A quadcopter's radio receiver has a T-shaped aerial whose 4 mm bar should lie crosswise behind the frame's tail, clear of the plates. Design the piece that holds it there. It goes under the middle plate, which ends at y 87.5 mm and has M3 threads at (±5, 80), with y measured toward the tail from the frame's middle. Two cable ties up to 2.5 mm wide will hold the bar, and a pilot must be able to cut and renew them without removing anything else. The ground is 17 mm below the plate, and the piece and the bar should stay 5 mm clear of it. The aerial weighs only a few grams, but hard landings and grass tug at it. One per frame, 500 a year.

The bar needs a seat that gives when grass catches it, so the clip is moulded in TPU. A 2 mm foot takes two M3 screws. Behind it a block 18 mm wide and 7 mm deep carries a 4 mm groove, open downward and centred on y 90, so the bar lies wholly behind the plate's edge.

The block is 8 mm high and the bar stands 0.6 mm below it. The ties therefore press on the bar itself, and 8.4 mm is left to the ground.

Each tie runs through a way 3 × 1.4 mm above the groove, at x ±4, and closes round the bar. A 1.2 mm web between way and groove carries the pull. The ways are open at front and back, so a new tie threads through with the clip in place.

The model, in CadQuery:

```python
"""Aerial clip. z = 0 is the middle plate's underside."""

import cadquery as cq

PLAY = 0.2
M3_CLEAR = 3.2
M3_MOULDED = M3_CLEAR + PLAY
CLIP_SCREW = (5, 80)
CLIP = [(9, 76, 2), (9, 86.5, 0)]
CLIP_T, CLIP_Y, CLIP_W, CLIP_H, CLIP_BORE = 2, 90, 7, 8, 4
TIE_X, TIE_W, TIE_H, TIE_WEB = 4, 3, 1.4, 1.2


def pairs(*points):
    """Each point and its twin on the left."""
    return [(side * x, y) for x, y in points for side in (1, -1)]


(half_width, front, radius), (_, back, _) = CLIP

plate = (
    cq.Workplane("XY")
    .center(0, (front + back) / 2)
    .rect(2 * half_width, back - front)
    .extrude(-CLIP_T)
    .edges("|Z and <Y")
    .fillet(radius)
    .faces(">Z")
    .workplane(origin=(0, 0, 0))
    .pushPoints(pairs(CLIP_SCREW))
    .hole(M3_MOULDED)
)

block = (
    cq.Workplane("YZ")
    .center(CLIP_Y, -CLIP_H / 2)
    .rect(CLIP_W, CLIP_H)
    .extrude(half_width, both=True)
)

bore = (
    cq.Workplane("YZ", origin=(0, CLIP_Y, -CLIP_T - TIE_H - TIE_WEB - CLIP_BORE / 2))
    .moveTo(-CLIP_BORE / 2, -CLIP_H)
    .lineTo(-CLIP_BORE / 2, 0)
    .threePointArc((0, CLIP_BORE / 2), (CLIP_BORE / 2, 0))
    .lineTo(CLIP_BORE / 2, -CLIP_H)
    .close()
    .extrude(half_width, both=True)
)

ties = (
    cq.Workplane("XY", origin=(0, 0, -CLIP_T))
    .pushPoints(pairs((TIE_X, CLIP_Y)))
    .rect(TIE_W, CLIP_W)
    .extrude(-TIE_H)
)

result = plate.union(block).cut(bore).cut(ties)
```
